This link joins a crawler to its folding tether connector. Origin: the pitch axis, which runs along y; x to the rear, z up.

- Yaw: vertical pin at x −32, in a jaw from z −16.6 to 17.6. It is 15 above z −4.3 and 12 below, with a wire port at z 0, facing 26.5° from the rear toward −y, and a pocket for an M3 set screw at z −9.5, facing rearward. A brake shoe rubs on an 11 radius round it. At 45° each way, flat shoulders 0.35 ahead of the yaw axis, from y ±20 to ±24.8 and up to z 3.4, stop the swing.
- Pitch: the connector's tongue, radius 14.5, fills y −4.46 to 9.96. Its pin is 15 on the −y side, where its open end lies at y −10.5, and 12 on the other. The connector's shoulder, 29 high and 17.5 from the axis, must stop 90° up and 20° down.
- Six wires run from pin to pin, with one loose turn 15 across.

Haul: 2 kN; 9.4 kN on a yaw shoulder. Air at 1 bar, sewage outside. 200 yearly.

It sits bare in sewage and takes the full haul, so I mill it from solid 303 stainless, and ream the two pitch journals in line.

The tongue is off centre, which gives unequal cheeks: 13.5 mm on the wire side, 8 mm on the other. The thick one holds a 17 mm room for the loose turn, under a recess for a sealed cap. A 4 mm passage, drilled at 26.5°, links it to the yaw pin's port. No hole leads from there to the outside except where a seal sits.

The outer shape makes the stops. Its top is flat at z 17.5, which the connector's shoulder meets at 90°; the rounded lower corner stops it at 20° down. For yaw, the front corners have 3 mm chamfers at 45°, so they land flat on the shoulders: 9.4 kN on about 78 mm² is 120 MPa, where an edge would dent.

The set screw goes in from the slot, which the tongue then covers.

The part in build123d (millimetres):

```python
"""Clevis."""

from math import acos, atan2, cos, degrees, hypot, radians, sin, tan
from typing import NamedTuple
from build123d import *

YAW_X = 131
PITCH_X = 163
SIDES = (-1, 1)
SLIP = 0.1
SEAM = 0.2
LEAD = 0.5
RAMP = tan(radians(20))  # the lead-in for an O-ring or a seal lip
PITCH = {2: 0.4, 2.5: 0.45, 3: 0.5, 4: 0.7, 5: 0.8, 8: 1, 12: 0.5, 16: 1.5}  # ISO 261; M12 x 0.5 is the S-mount of board lenses, M16 x 1.5 a cable gland's
X, Y, Z = Vector(1, 0, 0), Vector(0, 1, 0), Vector(0, 0, 1)
HANGING = (Align.CENTER, Align.CENTER, Align.MAX)


class Holes(NamedTuple):
    """Like holes. up points out of the mouths; kind is drill, flat (a flat floor), sink, tap, ream, seat (bored) or ramp (a lead-in)."""
    name: str
    mouths: list
    up: Vector
    d: float
    depth: float
    kind: str = "drill"
    lead: float = 0.3  # chamfer at the mouth of a reamed or bored hole


def polar(r, angle, about=(0, 0)):
    return about[0] + r * cos(radians(angle)), about[1] + r * sin(radians(angle))


CLEVIS_ABOVE, CLEVIS_BELOW = 17.5, 16.5
PIN_DS = (12, 15)  # the two steps of the swivel's pins
CLEVIS_FRONT, CLEVIS_HALF, CLEVIS_CHAMFER = 145.5, 18, 3
YAW_BACK, CLEVIS_HUB_R, CHEEK_R, CHEEK_CORNER, CHEEK_FLAT, CHEEK_EDGE = YAW_X - PITCH_X, 11, 14.1, 5, -12, 0.6
SLOT_Y, SLOT_FRONT = (-4.5, 10), -15
PIN_STEP, SMALL_RAMP = 4.3, 0.7  # the step lies so far from the port
PIN_KEY_DROP = 9.5
PIN_SCREW_WELL = 6
CHEEK_CAP_D, CHEEK_CAP_T, CHEEK_ROOM_D, CHEEK_ROOM_Y, PASSAGE_ANGLE = 25.5, 2, 17, -10.5, 26.5
CHEEK_SCREWS = [polar(10.3, 110 + 180 * k) for k in range(2)]
PASSAGE = X.rotate(Axis.Z, -PASSAGE_ANGLE)


def pin_seat(name, port, up, above, below):
    """The stepped bore of a swivel pin, from so far above its wire port to so far below it."""
    steps = ((PIN_DS[1], above, above + PIN_STEP), (PIN_DS[0], -PIN_STEP, below - PIN_STEP))
    return [Holes(name, [port + up * start], up, d, depth, kind, 0) for d, start, length in steps for kind, depth in (("ream" if d == PIN_DS[0] else "seat", length), ("ramp", SMALL_RAMP))]


CLEVIS_HOLES = [
    *pin_seat("yaw pin", Vector(YAW_BACK, 0, 0), Z, CLEVIS_ABOVE, CLEVIS_BELOW),
    Holes("pin screw", [(SLOT_FRONT, 0, -PIN_KEY_DROP)], X, 5.5, PIN_SCREW_WELL, "flat"),
    Holes("pin screw", [(SLOT_FRONT - PIN_SCREW_WELL, 0, -PIN_KEY_DROP)], X, 3, SLOT_FRONT - PIN_SCREW_WELL - YAW_BACK - PIN_DS[0] / 2 + LEAD, "tap"),
    Holes("cap recess", [(0, -CLEVIS_HALF, 0)], -Y, CHEEK_CAP_D + SEAM, CHEEK_CAP_T, "seat"),
    Holes("wire room", [(0, CHEEK_CAP_T - CLEVIS_HALF, 0)], -Y, CHEEK_ROOM_D, CLEVIS_HALF - CHEEK_CAP_T + CHEEK_ROOM_Y, "seat", 0),
    Holes("wire room", [(0, CHEEK_CAP_T - CLEVIS_HALF, 0)], -Y, CHEEK_ROOM_D, SMALL_RAMP, "ramp"),
    Holes("near journal", [(0, CHEEK_ROOM_Y, 0)], -Y, PIN_DS[1], SLOT_Y[0] - CHEEK_ROOM_Y, "ream", 0),
    Holes("near journal", [(0, CHEEK_ROOM_Y, 0)], -Y, PIN_DS[1], 1, "ramp"),
    Holes("far journal", [(0, SLOT_Y[1], 0)], -Y, PIN_DS[0], CLEVIS_HALF - SLOT_Y[1], "ream", 0),
    Holes("cap screws", [(x, CHEEK_CAP_T - CLEVIS_HALF, z) for x, z in CHEEK_SCREWS], -Y, 2, 4.8, "tap"),
    Holes("wire passage", [Vector(YAW_BACK, 0, 0) + PASSAGE * 29], PASSAGE, 4, 26)]


def level(z):
    return Plane.XY.offset(z)


def pad(start, end, half, corner, plane=Plane.XY):
    with BuildSketch(plane) as sketch:
        with Locations(((start + end) / 2, 0)):
            RectangleRounded(end - start, 2 * half, corner) if corner else Rectangle(end - start, 2 * half)
    return sketch.sketch


def drill(groups):
    for group in groups:
        with Locations(*(Plane(mouth, z_dir=group.up) for mouth in group.mouths)):
            if group.kind == "sink":
                Cone(0, group.d / 2, group.depth, align=HANGING, mode=Mode.SUBTRACT)
            elif group.kind == "ramp":
                Cone(group.d / 2 - RAMP * group.depth, group.d / 2 + RAMP * group.depth, 2 * group.depth, align=HANGING, mode=Mode.SUBTRACT)
            else:
                Cylinder(group.d / 2, group.depth, align=HANGING, mode=Mode.SUBTRACT)
            if group.kind in ("ream", "seat") and group.lead:
                Cone(group.d / 2 - group.lead, group.d / 2 + group.lead, 2 * group.lead, align=HANGING, mode=Mode.SUBTRACT)
            if group.kind == "ream":
                Cylinder(group.d / 2 - SLIP, group.depth + 0.6, align=HANGING, mode=Mode.SUBTRACT)
            if group.kind == "tap":
                Cylinder((group.d - PITCH[group.d]) / 2, group.depth + 2 * PITCH[group.d], align=HANGING, mode=Mode.SUBTRACT)


def trim(planes):
    for plane in planes:
        split(bisect_by=plane, keep=Keep.BOTTOM)


front = CLEVIS_FRONT - PITCH_X
brow = degrees(atan2(CLEVIS_ABOVE, CHEEK_FLAT) - acos(CHEEK_R / hypot(CHEEK_FLAT, CLEVIS_ABOVE)))
with BuildPart() as piece:
    with BuildSketch(Plane.XZ):  # the flat on top stops the fold upward, the lower corner the fold downward
        with BuildLine():
            Polyline(polar(CHEEK_R, brow), (CHEEK_FLAT, CLEVIS_ABOVE), (front, CLEVIS_ABOVE), (front, -CLEVIS_BELOW))
            FilletPolyline((front, -CLEVIS_BELOW), (CHEEK_R, -CLEVIS_BELOW), (CHEEK_R, 0), radius=CHEEK_CORNER)
            CenterArc((0, 0), CHEEK_R, 0, brow)
        make_face()
    extrude(amount=CLEVIS_HALF, both=True)
    chamfer([edge for k in (0, -1) for edge in piece.edges().group_by(Axis.Y)[k]], CHEEK_EDGE)
    trim([Plane((front + CLEVIS_CHAMFER, s * CLEVIS_HALF, 0), z_dir=(-1, s, 0)) for s in SIDES])
    with Locations((0, sum(SLOT_Y) / 2, 0)):
        Box(-2 * SLOT_FRONT, SLOT_Y[1] - SLOT_Y[0], 3 * CLEVIS_ABOVE, mode=Mode.SUBTRACT)
    with BuildSketch(level(-CLEVIS_BELOW)):
        add(pad(YAW_BACK, front, CLEVIS_HUB_R, 0))
        with Locations((YAW_BACK, 0)):
            Circle(CLEVIS_HUB_R)
    extrude(amount=CLEVIS_ABOVE + CLEVIS_BELOW)
    drill(CLEVIS_HOLES)

result = piece.part
```
